- A water-cooled post that stands across a waveguide splitter and helps to part 100 kW at 915 MHz between two arms.
- Datum: the guide's axis. The splitter's two plates, each 4 thick, have inner faces 61.9 above and below it, with 20.3 holes in line.
- A brass sleeve, 25 outside and 20.2 inside, stands between the plates and keeps them apart.
- The post must clamp plates and sleeve together, with a 3 thick washer and a thin M20 nut, 10 high, at each end.
- Water: 4 l/min at up to 4 bar, through hose elbows with G1/4 male threads 9 long.
- Four a year.

The post is a bolt and a water pipe at once. I make it from brass tube 20 x 5: brass conducts heat well, doesn't rust in the cooling water and can be threaded. At 4 l/min the 10 mm bore runs at 0.85 m/s, and the water takes away 280 W for every degree that it warms.

Plates, washers and nuts reach 78.9 from the axis on each side. With a length of 170 the post stands 6 proud of each nut.

Both ends are faced and threaded on the lathe, M20 outside and G1/4 inside: the former 20 long, as the nut's inner face lies 16.1 from the post's end, the latter 12 deep for the elbow's 9. The two threads lie over each other and leave a wall of only about 1.9 mm. That is plenty for 4 bar, but it is the weak place: the nuts are to be tightened gently, and the elbows sealed rather than forced.

The model, in build123d:

```python
"""Dividing rod. Water runs through it; M20 outside and G1/4 inside at both ends.

Drawn along Z from one end; the guide's axis crosses it at z = 85.
"""

from build123d import *

ROD_D = 20
ROD_L = 170
ROD_WALL = 5
G_QUARTER = 13.157
G_QUARTER_CORE = 11.8
G_QUARTER_DEEP = 12


def drill(plane, points, d, depth):
    """Holes into the open part, from a plane along its normal."""
    with BuildSketch(plane) as sketch:
        with Locations(*points):
            Circle(d / 2)
    extrude(sketch.sketch, amount=depth, mode=Mode.SUBTRACT)


def pipe(d, wall, length):
    """A sawn round tube along Z from 0."""
    with BuildPart() as part:
        with BuildSketch():
            Circle(d / 2)
            Circle(d / 2 - wall, mode=Mode.SUBTRACT)
        extrude(amount=length)
    return part.part


CENTRE = [(0, 0)]

with BuildPart() as part:
    add(pipe(ROD_D, ROD_WALL, ROD_L))
    for end, way in ((0, 1), (ROD_L, -1)):
        drill(Plane.XY.offset(end), CENTRE, G_QUARTER, way * G_QUARTER_DEEP)
        drill(Plane.XY.offset(end), CENTRE, G_QUARTER_CORE, way * (G_QUARTER_DEEP + 3))

result = part.part
```
